Under the low foot rail of an armchair goes a strip that stiffens it and finishes its outline. Take the foot rail's underside, at mid-length, as datum.

- Foot rail: 24 mm wide and 26 high, with a groove in its underside 6.2 wide, 8.5 deep and 390 long.
- Legs: inner faces 402 mm apart. Each has a mortise 10.2 wide and 19 deep, which reaches 35 mm below the datum.
- Assembly: the foot rail is already in the right leg. The strip comes up into the groove 20 mm to the left of its place and then slides right. The left leg closes on afterwards.
- The floor is 85 mm below.
- A person may stand on the rail's middle with 1,000 N.
- Quantity: 200 a year, for indoor use.

1,000 N at the middle of a 402 mm span makes 100 N·m. The foot rail alone would see about 37 MPa, before its groove is counted. With a walnut strip 22 mm thick and 17 mm deep glued under it, the pair is 43 mm deep and sees about 15 MPa.

The ends go down to 35 mm over a length of 58 mm. That fills the legs' mortises with tenons 10 mm thick and 18.5 mm long. The inside corners have a 7 mm radius, which a router cutter can follow.

The way in decides the top tongue. It is 6 mm thick and 8 mm high, but only 344 mm long at its root, with ends that slope at 30 degrees. Shifted 20 mm to the left it reaches 192 mm from the middle, inside the groove's 195, so the strip can go up first and then slide home. It is routed from a board held flat.

CAD program (CadQuery, mm):

```python
"""Footrest apron."""

import math

import cadquery as cq

SPARE = 0.5  # room for glue at the bottom of a mortise
LEAD = 1.5  # radius at a tenon's tip, which leads it in
TENON = 10  # thickness of the main tenons
TONGUE, TONGUE_L = 6, 8  # thickness and height of the top tongue
LEG_W = 38
LEG_X = 220
LEG_IN_X = LEG_X - LEG_W / 2
SIDE_TENON_OUT = 5  # the tenons of the chair's side stretchers, as thick as these, lie this far outward of the legs' middles
CROSS_TENON_L = LEG_W / 2 + SIDE_TENON_OUT - TENON / 2 - SPARE  # as long as the foot rail's tenons in the same mortises, which run up to those of the side stretchers
APRON_T, APRON_R = 22, 7
FOOT_APRON = 17, 35, 58  # depth in the middle, depth of the ends, length of the ends


def tenon(at, thick, wide, long):
    """A tenon that points right from the middle of its root; its thickness lies along y."""
    return (
        cq.Workplane("XY")
        .box(long, thick, wide, centered=(False, True, True))
        .edges("|Z and >X")
        .fillet(LEAD)
        .translate(at)
    )


def apron(half, thick, middle, deep, ends):
    """The right half of a strip with deeper ends, hanging below z = 0 up to a leg at x = half."""
    return (
        cq.Workplane("XZ")
        .polyline([(0, 0), (0, -middle), (half - ends, -middle), (half - ends, -deep), (half, -deep), (half, 0)])
        .close()
        .extrude(thick / 2, both=True)
        .edges("|Y")
        .filter(lambda e: abs(e.Center().x - (half - ends)) < 0.01)
        .fillet(APRON_R)
    )


def cross_apron(middle, deep, ends, thick, long):
    """Tenoned into the legs, and tongued into the rail above it, along which it can slide home"""
    strip = (
        apron(LEG_IN_X, APRON_T, middle, deep, ends)
        .union(tenon((LEG_IN_X, 0, -deep / 2), thick, deep, long))
        .mirror("YZ", union=True)
    )
    root = LEG_IN_X - ends / 2
    tip = root - TONGUE_L / math.tan(math.radians(30))
    tongue = (
        cq.Workplane("XZ")
        .polyline([(-root, 0), (root, 0), (tip, TONGUE_L), (-tip, TONGUE_L)])
        .close()
        .extrude(TONGUE / 2, both=True)
    )
    return strip.union(tongue)


result = cross_apron(*FOOT_APRON, TENON, CROSS_TENON_L)
```
